Behind a robot's forearm, three motors drive three concentric shafts through gears. This housing encloses the gears and carries the forearm. Datum: x forward from the joint with the motor plate; y, z from the forearm axis.
- Roll reducer in front: body Ø246, entering 8 behind its flange face at x 133; twelve M10 on a 268 circle.
- Bearing 6014 (70 × 110 × 20) on the axis, x 75 to 95.
- Idler axles Ø20, 24 deep: at (0, -117) from x 82, and at (±72, -100) from x 61. Idlers up to Ø172.
- Pinions at (0, -195) and (±132, -185). The middle one ends in a bearing 6004 (42 outside), x 62 to 74.
- Junction box above, on M6 screws at x 45, y ±62, z 171.
- User socket Ø33 on the left side, on an M10 stud at x 65, z 55; its seat is 176 from the axis.
- Moment at the reducer 2.3 kN m at rest; roll torque up to 1.9 kN m.
- Grease inside, grinding dust outside.
- Its weight loads the elbow.
- 1,200 a year.

Its weight hangs on the arm, so it is aluminium A356, sand-cast with the joint face up. The room opens wholly toward the motor plate, so the axle, bearing and dowel seats inside are all cut from that side.

The outline follows the gears: a squarish body round the wheels and two lobes round the outer pinions. Walls are mostly 12 to 16 mm; the two upper corners stay solid. Bosses rise from the front wall to each axle and bearing, so the sockets get their full depth without a thick wall everywhere.

A collar of 290 mm carries the reducer, whose body is centred in a 246.07 mm seat, 9 mm deep. The moment puts 2 × 2,300 / (12 × 0.134) = 2.9 kN on the most loaded M10. Two ribs under the collar lead the forearm's weight into the lower wall.

Nine M10 screws run through pillars and corners to the motor plate. A nipple and drain plugs serve the grease.

CAD program (FreeCAD, mm):

```python
"""Gear case.

Here x is measured from the elbow's axis and forward is -x: the joint with the motor plate is at x -255, the collar's face at x -388.
"""

import math
import FreeCAD as App
import Part
from FreeCAD import Vector

PITCH = {3: 0.5, 4: 0.7, 5: 0.8, 6: 1, 8: 1.25, 10: 1.5, 12: 1.75, 14: 2, 16: 2, 20: 2.5}
TAP_DRILL = {3: 2.5, 4: 3.3, 5: 4.2, 6: 5, 8: 6.8, 10: 8.5, 12: 10.2, 14: 12, 16: 14, 20: 17.5}
CLEARANCE = {3: 3.4, 4: 4.5, 5: 5.5, 6: 6.6, 8: 9, 10: 11, 12: 13.5, 14: 15.5, 16: 17.5, 20: 22}
WASHERS = {10: (10.5, 20, 2), 12: (13, 24, 2.5), 16: (17, 30, 3)}  # ISO 7089: bore, outside, thickness
STOCK = 2
DRAFT = 1.2
LEAD_IN = 0.5
PRESS = 0.02
PILOT_PLAY, WIDE_PILOT_PLAY = 0.03, 0.07  # in the socket for an idler's axle, and in the seat for the reducer's body
GAUGE_D, GAUGE_DEPTH = 6, 9  # each axis has a reamed hole in both its links, and a gauge enters the pair only at zero


def polar(r, angle):
    return r * math.cos(math.radians(angle)), r * math.sin(math.radians(angle))


def circle_of(count, diameter):
    return [polar(diameter / 2, (180 + 360 * k) / count) for k in range(count)]


def both_sides(spots):
    return [(u, way * v) for way in (-1, 1) for u, v in spots]


def both_ends(spots):
    return [(way * u, v) for way in (-1, 1) for u, v in spots]


def sign(side):
    return 1 if side[0] == "+" else -1


def point(side, level, spot=(0, 0)):
    u, v = spot
    if side[1] == "X":
        return Vector(level, u, v)
    if side[1] == "Y":
        return Vector(u, level, v)
    return Vector(u, v, level)


def belt(side, level, circles):
    """The outline that runs counter-clockwise round circles (u, v, r); it passes one with a negative r on the other hand."""
    if len(circles) == 1:
        u, v, r = circles[0]
        return Part.Wire(Part.makeCircle(r, point(side, level, (u, v)), point(side, 1)))
    spans = []
    for (u, v, r), (u2, v2, r2) in zip(circles, circles[1:] + circles[:1]):
        normal = math.degrees(math.atan2(v2 - v, u2 - u) - math.acos((r - r2) / math.hypot(u2 - u, v2 - v)))
        spans.append(normal)

    def on(u, v, r, angle):
        du, dv = polar(r, angle)
        return point(side, level, (u + du, v + dv))

    edges = []
    for k, (u, v, r) in enumerate(circles):
        following = circles[(k + 1) % len(circles)]
        come, go = spans[k - 1], spans[k]
        sweep = (go - come) % 360 if r > 0 else -((come - go) % 360)
        if r:
            edges.append(Part.Arc(on(u, v, r, come), on(u, v, r, come + sweep / 2), on(u, v, r, go)).toShape())
        edges.append(Part.LineSegment(on(u, v, r, go), on(*following, go)).toShape())
    return Part.Wire(edges)


def rounded(corners):
    """The circles that round a counter-clockwise polygon's corners (u, v) or (u, v, radius)."""
    circles = []
    for before, (u, v, *radius), after in zip(corners[-1:] + corners[:-1], corners, corners[1:] + corners[:1]):
        here, r = Vector(u, v, 0), sum(radius)
        if not r:
            circles.append((u, v, 0))
            continue
        a = (Vector(before[0], before[1], 0) - here).normalize()
        b = (Vector(after[0], after[1], 0) - here).normalize()
        centre = here + (a + b) * (r / a.cross(b).Length)
        circles.append((centre.x, centre.y, math.copysign(r, b.cross(a).z)))
    return circles


def oblong(u0, u1, v0, v1, r=0):
    return rounded([(u0, v0, r), (u1, v0, r), (u1, v1, r), (u0, v1, r)])


def disc(d, spot=(0, 0)):
    return [(*spot, d / 2)]


def grown(circles, by):
    return [(u, v, r + by) for u, v, r in circles]


def prism(side, level, circles, height, draft=0, edge=0):
    """An outline drawn at a level and extruded toward a side, with draft and a rounded far edge."""
    far = level + sign(side) * height
    outline = belt(side, level, circles)
    if draft:
        end = belt(side, far, grown(circles, -height * math.tan(math.radians(draft))))
        pad = Part.makeLoft([outline, end], True, True)
    else:
        pad = Part.Face(outline).extrude(point(side, far - level))
    if edge:
        axis = point(side, 1)
        pad = pad.makeFillet(edge, [e for e in pad.Edges if abs(e.CenterOfMass.dot(axis) - far) < 1e-4])
    return pad


def rod(side, a, b, d, spot=(0, 0)):
    return Part.makeCylinder(d / 2, abs(b - a), point(side, min(a, b), spot), point(side, 1))


def spun(profile, side, level=0, spot=(0, 0)):
    """A counter-clockwise profile (r, height) or (r, height, radius) revolved about an axis; heights run from the level toward the side."""
    body = Part.Face(belt("+Y", 0, rounded(profile))).revolve(Vector(0, 0, 0), Vector(0, 0, 1), 360)
    body.Placement = App.Placement(point(side, level, spot), App.Rotation(Vector(0, 0, 1), point(side, sign(side))))
    return body


def holes(side, level, spots, d, depth):
    """Flat-bottomed holes that enter a side at a level."""
    return [rod(side, level, level - sign(side) * depth, d, spot) for spot in spots]


def tapped_holes(side, level, spots, d, depth, thread):
    """Holes that enter a side at a level, drilled to a depth and tapped so deep."""
    r, drill_r = d / 2, TAP_DRILL[d] / 2
    profile = [(0, -depth), (drill_r, -depth), (drill_r, -thread), (r, -thread), (r, 0), (0, 0)]
    return [spun(profile, side, level, spot) for spot in spots]


def seat(side, level, spot, d, height):
    """A round recess, open toward its side, with its floor at a level and a chamfer at its mouth."""
    r = d / 2
    return spun([(0, 0), (r, 0), (r, height - LEAD_IN), (r + LEAD_IN, height), (0, height)], side, level, spot)


class Bolts:
    """Socket cap screws, heads toward a side, that clamp grip onto the face at a level."""

    def __init__(self, side, level, spots, size, length, grip):
        self.side, self.level, self.spots = side, level, spots
        self.size, self.length, self.grip = size, length, grip
        self.under_head = level + sign(side) * grip

    def clear(self, sink):
        """Clearance holes, with counterbores that take washers."""
        return [*holes(self.side, self.under_head + sign(self.side) * sink, self.spots, WASHERS[self.size][1] + 2, sink),
                *holes(self.side, self.under_head, self.spots, CLEARANCE[self.size], self.grip + STOCK + 1)]

    def tapped(self, through=0):
        pitch = PITCH[self.size]
        thread = through + 2 * pitch if through else math.ceil(self.length - self.grip + 1.5 * pitch)
        return tapped_holes(self.side, self.level, self.spots, self.size, math.ceil(thread + 2 * pitch), thread)


class Gear:
    def __init__(self, module, teeth, width):
        self.pitch_r = module * teeth / 2
        self.tip_d = module * (teeth + 2)
        self.width = width


R_REDUCER_BODY_D = 246

PLATE_FRONT = -255
CASE_HALF, CASE_TOP, CASE_CORNER, LOBE_R = 172, 175, 45, 93
CASE_FRONT, LOBE_FRONT, COLLAR_D, COLLAR_END = -365, -336, 290, -388
PINION, WHEEL, SIDE_IDLER, R_WHEEL, R_IDLER = (Gear(2, teeth, 14) for teeth in (20, 39, 84, 59, 58))
T_PLANE, B_PLANE, R_PLANE = -266, -283, -300  # the wheels' rear faces
SIDE_ANGLE = 35.6
SIDE_SPOT = polar(WHEEL.pitch_r + 2 * SIDE_IDLER.pitch_r + PINION.pitch_r, SIDE_ANGLE - 90)
B_MOTOR_AT, T_MOTOR_AT, R_MOTOR_AT = (-SIDE_SPOT[0], SIDE_SPOT[1]), SIDE_SPOT, (0, -R_WHEEL.pitch_r - 2 * R_IDLER.pitch_r - PINION.pitch_r)
B_IDLER_AT, T_IDLER_AT = (polar(WHEEL.pitch_r + SIDE_IDLER.pitch_r, way * SIDE_ANGLE - 90) for way in (-1, 1))
R_IDLER_AT = (0, -R_WHEEL.pitch_r - R_IDLER.pitch_r)
IDLER_HUB, IDLER_RECESS, IDLER_SLEEVE, IDLER_SHIM, AXLE_FOOT = T_PLANE - B_PLANE + WHEEL.width, 4, 19, 2, 24
IDLER_POSTS = ((R_IDLER_AT, R_PLANE - IDLER_RECESS - IDLER_HUB - IDLER_SHIM), *((spot, T_PLANE - IDLER_HUB - IDLER_SLEEVE) for spot in (B_IDLER_AT, T_IDLER_AT)))  # spot, level
AXLE_THREAD = 16
AXLE_BOLTS = [Bolts("+X", level - AXLE_FOOT, [spot], 8, length, length - AXLE_THREAD) for (spot, level), length in zip(IDLER_POSTS, (60, 80, 80))]
CASE_BEARING_X = -330
NOSE_BEARING_X = R_PLANE - 17
RETAINER = (18, 6.4, 1.6)  # ISO 7093: two large washers keep the roll pinion's bearing in the case when the pinion's nose slides out
RETAINER_BOLTS = Bolts("+X", NOSE_BEARING_X, both_ends([(28.5, R_MOTOR_AT[1])]), 6, 12, RETAINER[2])
CASE_BOLTS = Bolts("-X", PLATE_FRONT, both_ends([(42, 152), (132, 132), (155, -28), (125, -255)]) + [(152, 70)], 10, 90, 62)
CASE_DOWELS = both_ends([(92, 150)])
R_CASE_BOLTS = Bolts("-X", COLLAR_END, circle_of(12, 268), 10, 40, 18)
USER_SOCKET = (-320, 55)
SOCKET_PAD = (-180, -150, -54, 108)
SOCKET_SEAT = SOCKET_PAD[0] + 4
CASE_NIPPLE, CASE_NIPPLE_Y = (-320, 21), CASE_HALF - 3  # on the right side, where a gun reaches it
CASE_PLUG, CASE_PLUG_Z = (-290, 0), -283
COLLAR_PLUG = (COLLAR_END + 13, 0)  # on the right side: it lets air and old grease out of the roll reducer's room
TRAY_T, TRAY_SPACER, TRAY_SEAT = 4.76, 10, CASE_TOP - 4
JUNCTION_WALL = 4
TRAY_BOLTS = Bolts("+Z", TRAY_SEAT, both_sides([(-300, 62)]), 6, 30, TRAY_SPACER + TRAY_T + JUNCTION_WALL)
BEARINGS = {"6004": (20, 42, 12), "6014": (70, 110, 20)}


def case_outline():
    """Round the three wheels and the pinions below them."""
    waist, top = (CASE_HALF + 30, -62, -30), (CASE_HALF - CASE_CORNER, CASE_TOP - CASE_CORNER, CASE_CORNER)
    return [(*B_MOTOR_AT, LOBE_R), (0, SIDE_SPOT[1] - 40, 60), (*T_MOTOR_AT, LOBE_R), waist, top, (-top[0], *top[1:]), (-waist[0], *waist[1:])]


def gear_case_outside():
    rear = PLATE_FRONT + STOCK
    case = prism("-X", rear, case_outline(), rear - LOBE_FRONT, DRAFT, 10)
    pieces = [
        prism("-X", rear, oblong(-CASE_HALF + 1, CASE_HALF - 1, -CASE_HALF, CASE_TOP - 1, CASE_CORNER), rear - CASE_FRONT, DRAFT, 12),
        spun([(0, COLLAR_END - STOCK), (COLLAR_D / 2, COLLAR_END - STOCK), (COLLAR_D / 2 + 1, CASE_FRONT - 2, 4), (COLLAR_D / 2 + 8, CASE_FRONT + 2), (0, CASE_FRONT + 2)], "+X"),
        prism("-X", rear, oblong(*SOCKET_PAD, 6), rear - CASE_FRONT - 13, DRAFT, 3),
        prism("-X", LOBE_FRONT + 2, disc(84, R_MOTOR_AT), 8, 10),  # under the retainer's threads
    ]
    gusset = rounded([(COLLAR_END + 2, -126), (LOBE_FRONT + 4, SIDE_SPOT[1] - LOBE_R + 12), (LOBE_FRONT + 4, -126)])
    for y in (-42, 42):
        rib = prism("-X", LOBE_FRONT + 6, oblong(y - 9, y + 9, -280, -80, 4), 110, DRAFT)
        pieces.append(rib.common(prism("+Y", y - 10, gusset, 20)))
    for piece in pieces:
        case = case.fuse(piece)
    return case.removeSplitter()


def gear_case_room():
    """The room for the wheels, idlers and pinions and for the roll reducer."""
    start, pilot = PLATE_FRONT + 30, R_REDUCER_BODY_D / 2
    room = prism("-X", start, disc(2 * CASE_HALF - 30), start - CASE_FRONT - 16, edge=10)
    for spot, d in ((B_MOTOR_AT, 2 * LOBE_R - 24), (T_MOTOR_AT, 2 * LOBE_R - 24), (R_MOTOR_AT, 102), (B_IDLER_AT, SIDE_IDLER.tip_d + 10), (T_IDLER_AT, SIDE_IDLER.tip_d + 10)):
        room = room.fuse(prism("-X", start, disc(d, spot), start - LOBE_FRONT - 12, edge=5))
    room = room.fuse(prism("-X", start - 1, oblong(B_MOTOR_AT[0], T_MOTOR_AT[0], -238, -128, 6), start - 1 - LOBE_FRONT - 13, edge=4))
    room = room.removeSplitter()
    for spot, d, top in (((0, 0), 136, CASE_BEARING_X + STOCK), (R_MOTOR_AT, 76, NOSE_BEARING_X + STOCK), *((spot, 46, level + STOCK) for spot, level in IDLER_POSTS)):
        room = room.cut(prism("+X", CASE_FRONT, disc(d, spot), top - CASE_FRONT, edge=3))
    for spot in CASE_BOLTS.spots:
        room = room.cut(rod("+X", CASE_FRONT, start, 36, spot))
    room = room.fuse(rod("+X", CASE_FRONT - 10, PLATE_FRONT, 98))
    room = room.fuse(spun([(0, COLLAR_END - 30), (pilot - 3, COLLAR_END - 30), (pilot - 3, CASE_FRONT - 2, 3), (0, CASE_FRONT - 2)], "+X"))
    room = room.cut(prism("-X", AXLE_BOLTS[0].level, disc(40, R_IDLER_AT), AXLE_THREAD, edge=3))
    return room.removeSplitter()


def gear_case_seats():
    """For the idlers' axles and for the bearing on the roll pinion's nose."""
    bore, outside, width = BEARINGS["6004"]
    return [*(rod("+X", level, level + STOCK + 1, 50, spot) for spot, level in IDLER_POSTS),
            *(seat("+X", level - AXLE_FOOT, spot, bore + PILOT_PLAY, AXLE_FOOT) for spot, level in IDLER_POSTS),
            *AXLE_BOLTS[0].tapped(AXLE_THREAD + 0.5), *(hole for bolts in AXLE_BOLTS[1:] for hole in bolts.tapped()),
            rod("+X", NOSE_BEARING_X, NOSE_BEARING_X + STOCK + 1, 80, R_MOTOR_AT), *RETAINER_BOLTS.tapped(),
            seat("+X", NOSE_BEARING_X - width, R_MOTOR_AT, outside - PRESS, width),
            rod("+X", NOSE_BEARING_X - width - 1, NOSE_BEARING_X - width, 34, R_MOTOR_AT),
            *holes("+X", PLATE_FRONT, CASE_DOWELS, 10, 15)]


def gear_case_cuts():
    _, outside, width = BEARINGS["6014"]
    return [prism("+X", PLATE_FRONT, grown(case_outline(), 18), STOCK + 1),
            seat("+X", CASE_BEARING_X - width, (0, 0), outside - PRESS, 22),
            prism("-X", COLLAR_END, disc(COLLAR_D + 30), STOCK + 1),
            seat("-X", COLLAR_END + 9, (0, 0), R_REDUCER_BODY_D + WIDE_PILOT_PLAY, 9),
            *CASE_BOLTS.clear(CASE_BOLTS.under_head - CASE_FRONT + 5), *R_CASE_BOLTS.tapped(),
            *holes("+Z", CASE_TOP + 1, TRAY_BOLTS.spots, 15, CASE_TOP + 1 - TRAY_SEAT), *TRAY_BOLTS.tapped(),
            *holes("+Z", COLLAR_D / 2 + 1, [(COLLAR_END + 10, 0)], GAUGE_D, GAUGE_DEPTH),
            *holes("-Y", SOCKET_SEAT - 5, [USER_SOCKET], 34, 5), *tapped_holes("-Y", SOCKET_SEAT, [USER_SOCKET], 10, 17, 14.5),
            *tapped_holes("-Z", CASE_PLUG_Z - 3, [CASE_PLUG], 10, 46, 16),
            *holes("+Y", CASE_NIPPLE_Y + 4, [CASE_NIPPLE], 20, 4), *tapped_holes("+Y", CASE_NIPPLE_Y, [CASE_NIPPLE], 10, 22, 18),
            *tapped_holes("+Y", COLLAR_D / 2 + 1, [COLLAR_PLUG], 10, 30, 16)]


case = gear_case_outside().cut(gear_case_room())
for tool in gear_case_cuts() + gear_case_seats():
    case = case.cut(tool)

result = case.removeSplitter()
Part.show(result)
```
